This piece joins a drone's V-tail and lower fin to its tail tube. Datum: the tube's axis and its rear end.

- Tube: 30 mm outside, 27 mm bore, with a vertical 4.1 mm cross hole 52 mm ahead of its end.
- Two panels, rising 28 degrees to left and right. Each root is 24 mm out: a symmetric section 9.5% thick, chord 195, nose 19 mm ahead of the tube's end, skins 0.8 mm outside it. The panel tapers to chord 106 at 478 mm out, where its nose is 142 mm aft.
- Each panel's main spar: web 3 mm, caps 6 x 1 mm, starting 9 mm out. It lies 20 mm aft of the tube's end at the root and is swept back 17.5 degrees. The first rib's face is 110 mm out. At the root the rear spar's front face is 127 mm aft, swept back 9 degrees, and the nose spar's rear face is 5 mm ahead of the tube's end, swept back 19 degrees.
- Fin: two tabs 20 x 3 x 12 mm, 18 and 87 mm aft, 15 mm below the axis.
- A servo lead runs from each panel into the tube.

Each panel pulls up to 40 N, 200 mm from its root. Sun to 60 °C. 100 a year.

Three surfaces meet a tube at odd angles, with leads passing inside. Only a printed piece does that without tools at 100 a year, so it is PA12 powder, painted.

The front is a 36 mm barrel that takes 62 mm of the tube in a 30.2 mm bore, with a 2.9 mm wall. Glue holds it, and an M4 bolt through two 10 mm bosses secures it if the glue lets go.

Each panel brings 40 N x 0.2 m = 8 N m. Nylon alone would flex, so the panel's main spar runs right into the hub. A fork grips it out to 108 mm, just short of the first rib, with a 3.3 mm slot for the web and 6.2 mm grooves for the caps. Over the 84 mm outside the root the couple is only about 95 N. The fork narrows outward, as the moment passes into it. A spigot 14 mm deep also fills the panel's root between its spars and holds the skins. The hub's own root sections lie 0.8 mm outside the panel's section, flush with the skins; at the wing's 1.2 mm they would stand 0.4 mm proud all round. Over the cap grooves that leaves 0.7 mm of nylon at the thinnest. It is only a cover there, as the glue on the web takes the load.

Behind the tube the hub tapers and is hollow. An 8 mm high slot on each side lets the servo lead through.

The part in FreeCAD (millimetres):

```python
"""Tail hub. Bonded and cross-bolted on the end of the tail tube, with the roots of both panels.

x points forward, y to the left and z up. The tube's rear end lies at x = -1158, and its axis at y = 0, z = 275.
"""

import math

import FreeCAD as App
import Part
from FreeCAD import Vector

TAIL_SKIN = 0.8
PLY = 3
BOND = 0.15  # glue line
SLOT_PLAY = 0.2  # of the spar caps in their grooves
CLEAR = {2.2: 2.5, 3: 3.4, 4: 4.5}  # clearance holes
STATIONS = (0, 1.25, 2.5, 5, 10, 15, 20, 30, 40, 50, 60, 70, 80, 90, 100)
NACA = (0, 1.58, 2.18, 2.96, 3.9, 4.46, 4.78, 5, 4.84, 4.41, 3.8, 3.05, 2.19, 1.15, 0)
TAIL_ROOT, TAIL_TIP = (24, -1139, 195, 0), (478, -1300, 106, 0)  # in the plane of the panel
TAIL_RIBS = (112, 290, 450)
FLAP_GAP = 1.5
TAIL_Z, TAIL_SLOPE = 275, 28
TAIL_TUBE = (-1158, -635)
TAIL_TUBE_D = 30
HUB_BOLT_X = -1106
HUB_BOSS = 18.5
HUB_ROWS = [(-1096, 18), (-1185, 18), (-1260, 14), (-1336, 6)]  # x, radius
HUB_ROOM = [(-1190, 15), (-1260, 12), (-1320, 5)]
HUB_WAY, HUB_SPIGOT, HUB_SLOT, HUB_SLOT_X = 12, 14, (68, 8), -1230
HUB_CHEEKS = [(TAIL_ROOT[0] + HUB_SPIGOT, 14), (108, 6)]  # y and half width of the fork that holds a tail spar
FIN_TABS, FIN_TAB, FIN_TAB_Z = (-1176, -1245), (20, 3, 12), 260

DEPTH = 0.95  # factor on the section's thickness
NOSE = 0.03  # depth of the solid nose strip, as a part of the chord
NOSE_LAP = 8  # depth of the nose spar behind it, on which both skins are bonded
SPAR = 0.2  # place of the main spar, as a part of the chord
CAP = (6, 1)  # width and thickness of its caps
SPAR_START = 9
FLAP_START = 115
FLAP_CHORD = 40


def station(y):
    """x of the nose, and chord."""
    part = (y - TAIL_ROOT[0]) / (TAIL_TIP[0] - TAIL_ROOT[0])
    return [a + (b - a) * part for a, b in zip(TAIL_ROOT[1:3], TAIL_TIP[1:3])]


def foil_curve(y, side, out=0.0):
    """One side of the aerofoil at y, from the nose back, moved outward by out. side is 1 above and -1 below."""
    nose, chord = station(y)
    points = [Vector(nose - chord * s / 100, y, side * h * DEPTH * chord / 100) for s, h in zip(STATIONS, NACA)]
    ways = [Vector(0, 0, side), *((b - a).normalize() for a, b in zip(points, points[2:])), Vector(-1, 0, 0)]
    moved = [p + Vector(w.z, 0, -w.x) * (side * out) for p, w in zip(points, ways)]
    curve = Part.BSplineCurve()
    curve.interpolate(Points=moved, Parameters=[math.sqrt(s) for s in STATIONS])
    return curve


def section(y, out=0.0, reach=1.0):
    """The outline at y, out from the inside of the skins, from the nose back over reach of its chord."""
    end = math.sqrt(100 * reach)
    upper, lower = [foil_curve(y, side, out) for side in (1, -1)]
    return Part.Wire([upper.toShape(0, end), Part.makeLine(upper.value(end), lower.value(end)), lower.toShape(0, end)])


def panel_body(y0, y1, out=0.0, reach=1.0):
    return Part.makeLoft([section(y, out, reach) for y in (y0, y1)], True, True)


def nose_x(y):
    nose, chord = station(y)
    return nose - NOSE * chord


def height(x, y):
    """z of the inside of the upper skin."""
    points = foil_curve(y, 1).discretize(Number=121)
    a, b = next((a, b) for a, b in zip(points, points[1:]) if b.x <= x)
    return a.z + (b.z - a.z) * (x - a.x) / (b.x - a.x)


def spar_x(y):
    nose, chord = station(y)
    return nose - SPAR * chord


def hinge_x(y):
    nose, chord = station(y)
    return nose - chord + FLAP_CHORD


def rear_spar_x(y):
    flap_radius = height(hinge_x(FLAP_START), FLAP_START) + TAIL_SKIN
    return hinge_x(y) + flap_radius + FLAP_GAP + PLY / 2


def spar_edge(y):
    """The height up to which the main spar's caps fit under the skin."""
    return min(height(spar_x(y) + d, y) for d in (-CAP[0] / 2, CAP[0] / 2)) - BOND


def nose_back(y):
    """x of the nose spar's rear face, less the glue."""
    return nose_x(y) - (NOSE_LAP + BOND) * math.hypot(1, nose_x(1) - nose_x(0))


def polygon_face(points):
    return Part.Face(Part.makePolygon([*points, points[0]]))


def centred_box(size, centre):
    return Part.makeBox(*size, centre - Vector(*size) / 2)


def about_tail_tube(rows):
    points = [(rows[0][0], 0), *rows, (rows[-1][0], 0)]
    profile = polygon_face([Vector(x, radius, TAIL_Z) for x, radius in points])
    return profile.revolve(Vector(0, 0, TAIL_Z), Vector(1, 0, 0), 360)


def tail_spigot():
    """Fills the root of a tail panel from spar to spar, and runs out along the main spar"""
    stations = (TAIL_ROOT[0] - 1, HUB_CHEEKS[0][0])
    front = [*[(nose_back(y), y) for y in stations], *[(spar_x(y) + half, y) for y, half in HUB_CHEEKS]]
    rear = [*[(rear_spar_x(y) + PLY / 2 + BOND, y) for y in stations], *[(spar_x(y) - half, y) for y, half in HUB_CHEEKS]]
    outline = polygon_face([Vector(x, y, -TAIL_TUBE_D) for x, y in [*front, *reversed(rear)]])
    return outline.extrude(Vector(0, 0, 2 * TAIL_TUBE_D)).common(panel_body(1, TAIL_RIBS[0], -BOND, 0.9))


TAIL_PLACES = [App.Placement(Vector(0, 0, TAIL_Z), App.Rotation(Vector(1, 0, 0), slope)) for slope in (TAIL_SLOPE, 180 - TAIL_SLOPE)]

# Under the main spar: x along it, z up
spar = App.Placement(Vector(spar_x(0), 0, 0), App.Rotation(Vector(0, 0, 1), math.degrees(math.atan2(1, spar_x(1) - spar_x(0)))))
spigot = tail_spigot()
cap_low = spar_edge(TAIL_RIBS[0]) - CAP[1]
socket_start, socket_half = math.hypot(spar_x(SPAR_START) - spar_x(0), SPAR_START), spar_edge(SPAR_START)

hub = about_tail_tube(HUB_ROWS)
root = panel_body(1, TAIL_ROOT[0], TAIL_SKIN)  # flush with the panel's skins
for place in TAIL_PLACES:
    hub = hub.fuse(root.transformed(place.toMatrix())).removeSplitter()
    hub = hub.fuse(spigot.transformed(place.toMatrix())).removeSplitter()
bolt_foot = Vector(HUB_BOLT_X, 0, TAIL_Z - HUB_BOSS)
hub = hub.fuse(Part.makeCylinder(5, 2 * HUB_BOSS, bolt_foot)).removeSplitter()
hub = hub.cut(Part.makeCylinder(CLEAR[4] / 2, 2 * HUB_BOSS, bolt_foot))
hub = hub.cut(about_tail_tube(HUB_ROOM))
for x in FIN_TABS:
    hub = hub.cut(centred_box([size + 2 * BOND for size in FIN_TAB], Vector(x, 0, FIN_TAB_Z)))
bore, mouth = TAIL_TUBE_D / 2 + 0.1, HUB_ROWS[0][0]
hub = hub.cut(about_tail_tube([(mouth, bore + 0.8), (mouth - 0.8, bore), (TAIL_TUBE[0], bore), (TAIL_TUBE[0], HUB_WAY / 2), (HUB_ROOM[0][0] - 1, HUB_WAY / 2)]))

# slot for the web, grooves for the caps
socket_x = socket_start - BOND + TAIL_RIBS[0] / 2
socket = [centred_box((TAIL_RIBS[0], PLY + 2 * BOND, 2 * socket_half), Vector(socket_x, 0, 0))]
for side in (1, -1):
    socket.append(centred_box((TAIL_RIBS[0], CAP[0] + SLOT_PLAY, socket_half - cap_low + SLOT_PLAY), Vector(socket_x, 0, side * (socket_half + cap_low) / 2)))
# way for the servo lead
way = Part.makeBox(HUB_SLOT[0], 3 * HUB_SPIGOT, HUB_SLOT[1], Vector(HUB_SLOT_X - HUB_SLOT[0] / 2, HUB_SLOT[1], -HUB_SLOT[1] / 2))
for place in TAIL_PLACES:
    for box in socket:
        hub = hub.cut(box.transformed((place * spar).toMatrix()))
    hub = hub.cut(way.transformed(place.toMatrix()))

result = hub.removeSplitter()
Part.show(result)
```
